This piece joins a wire head to its small linear guides and its feed screw. Datum: x from the screw's axis, y from the wire, z from the head's top face.

- Below: the head bears at z = 0, x = -66 to 54, y = 7 to 25. Two M5 screws come up from it at x = -52 and -10, y = 16, and reach 8 mm in.
- Above: two guide blocks run along y, centred at x = ±35, y = 38. Their faces are at z = 10, each with four M3 threads on a 20 mm square.
- Screw axis: x = 0, z = 44. Its nut sits on a post, 30 mm wide and 12 thick, that stands on this piece with its far face at y = 122. Two M4 threads in the post's foot are at x = ±9, y = 116.
- The whole moves ±30 mm in y. If it jams, the screw pushes with 735 N.
- Coolant mist. One to a machine, 60 a year.

The guides and the head leave exactly 10 mm of height, so this is a flat plate; the questions are its outline and where the screw heads go. I mill it from S235 and blacken it against the mist.

The main field, 120 x 90 mm, covers both guide blocks and all but the last 4 mm of the head's seat. A tail 30 mm wide, as wide as the nut's post, runs on to y = 122. It joins the field with 10 mm radii, because the tail is where a jam bends the plate: 735 N x 39 mm on a section of 30 x 10 mm gives 57 N/mm², far below yield.

All screws for blocks and post go in from below, and their heads are sunk 5 mm, so nothing stands in the way of the head. The head's own two M5 screws are tapped through the full 10 mm and end inside the plate.

CAD program (CadQuery, mm):

```python
"""V slide."""

import cadquery as cq

BOTH = (-1, 1)
THREAD = {3: (3.4, 6.5), 4: (4.5, 8)}  # clearance hole, counterbore


def span(half, middle=0):
    return middle - half, middle + half


def clear(body, d, spots, sunk):
    """Clearance holes, with counterbores of the depth sunk."""
    hole, counterbore = THREAD[d]
    under = cq.Workplane("XY", origin=(0, 0, V_SLIDE_Z[0]))
    body = body.copyWorkplane(under).pushPoints(spots).circle(counterbore / 2).cutBlind(sunk)
    return body.copyWorkplane(under).pushPoints(spots).circle(hole / 2).cutThruAll()


WHEEL_R = 20
TAPER_X = -50  # the screw's axis
V_RAIL_Y, V_NUT_Y = 38, 122
V_SLIDE_X, V_SLIDE_Y, V_SLIDE_Z = (-112, 8), (-28, 62), (1144, 1154)
V_SLIDE_AT = (TAPER_X, 0, V_SLIDE_Z[0])
NUT_POST = (15, 12)
V_BLOCK_SCREWS = [(x + i * 10, V_RAIL_Y + j * 10) for x in span(35, TAPER_X) for i in BOTH for j in BOTH]
NUT_POST_SCREWS = [(x, V_NUT_Y - NUT_POST[1] / 2) for x in span(9, TAPER_X)]
UPPER_HEAD_SCREWS = [(x - WHEEL_R, 16) for x in (-82, -40)]

(x0, x1), (y0, y1), (tail0, tail1) = V_SLIDE_X, V_SLIDE_Y, span(NUT_POST[0], TAPER_X)
z0, z1 = V_SLIDE_Z

slide = (
    cq.Workplane("XY", origin=(0, 0, z0))
    .polyline([(x0, y0), (x1, y0), (x1, y1), (tail1, y1), (tail1, V_NUT_Y), (tail0, V_NUT_Y), (tail0, y1), (x0, y1)])
    .close()
    .extrude(z1 - z0)
)
slide = slide.edges("|Z").edges(cq.selectors.BoxSelector((tail0 - 1, y1 - 1, z0 - 1), (tail1 + 1, y1 + 1, z1 + 1))).fillet(10)
slide = slide.edges("|Z and (<X or >X)").fillet(3)

slide = clear(slide, 3, V_BLOCK_SCREWS, 5)
slide = clear(slide, 4, NUT_POST_SCREWS, 5)

# Tapped through
slide = (
    slide.copyWorkplane(cq.Workplane("XY", origin=(0, 0, z0)))
    .pushPoints(UPPER_HEAD_SCREWS)
    .circle(5 / 2)
    .cutThruAll()
)

# Sizes above are the machine's; the piece's own origin lies at V_SLIDE_AT
result = slide.translate(tuple(-c for c in V_SLIDE_AT))
```
